Push buttons on the ends of a hired-out robot get knocked off by trolleys and door frames. Each needs a recessed seat in the cover.

- The cover is 1.5 mm painted steel sheet, flat here, with a 36 mm round hole. The seat is fixed behind it; no edge may show in the hole.
- The button has a 19 mm threaded bush, a 22 mm rim and a cap that stands 2.5 mm above its seating face. A nut, 22 mm across flats and 3 mm high, holds it from behind.
- The cap must lie at least 4 mm below the cover's outer face, and a gloved finger must reach it.
- Depth behind the cover for the seat: 20 mm.
- It should survive a person leaning on the button with 300 N.
- Yearly quantity: 800.

Depth comes first. With the seat 8 mm below the cover's outer face, the cap ends 5.5 mm below it, so a passing edge cannot catch it. The 36 mm inside width leaves 7 mm round the button's rim for a fingertip.

The cup is turned from S235 bar. A drawn cup would use less metal, but needs a press tool that 800 a year would hardly repay. S235 welds to the cover and takes the same paint.

Its wall is 2 mm thick, 40 mm outside, and butts against the back of the sheet. Because its bore equals the cover's hole, the two read as one recess, and the weld lies out of sight behind. The floor is also 2 mm, with a 19.2 mm hole for the bush, and the nut clamps it directly. The whole piece is 8.5 mm high.

The part in FreeCAD (millimetres):

```python
"""Button cup."""

import FreeCAD as App
import Part
from FreeCAD import Vector

SKIN = 1.5
LEAD_IN = 0.5
BUTTON_CUP = (36, 8, 19.2)
CUP_WALL = 2


def cup(width, depth, hole):
    """A recess for a button, with the cover's face on z = 0."""
    d = width + 2 * CUP_WALL
    bottom = -depth - CUP_WALL
    body = Part.makeCylinder(d / 2, -SKIN - bottom, Vector(0, 0, bottom))
    rim = [e for e in body.Edges if abs(e.CenterOfMass.z - bottom) < 0.01]
    body = body.makeChamfer(LEAD_IN, rim)
    pocket = Part.makeCylinder(width / 2, depth, Vector(0, 0, -depth))
    opening = Part.makeCylinder(hole / 2, depth + CUP_WALL, Vector(0, 0, bottom))
    return body.cut(pocket).cut(opening)


result = cup(*BUTTON_CUP)
Part.show(result)
```
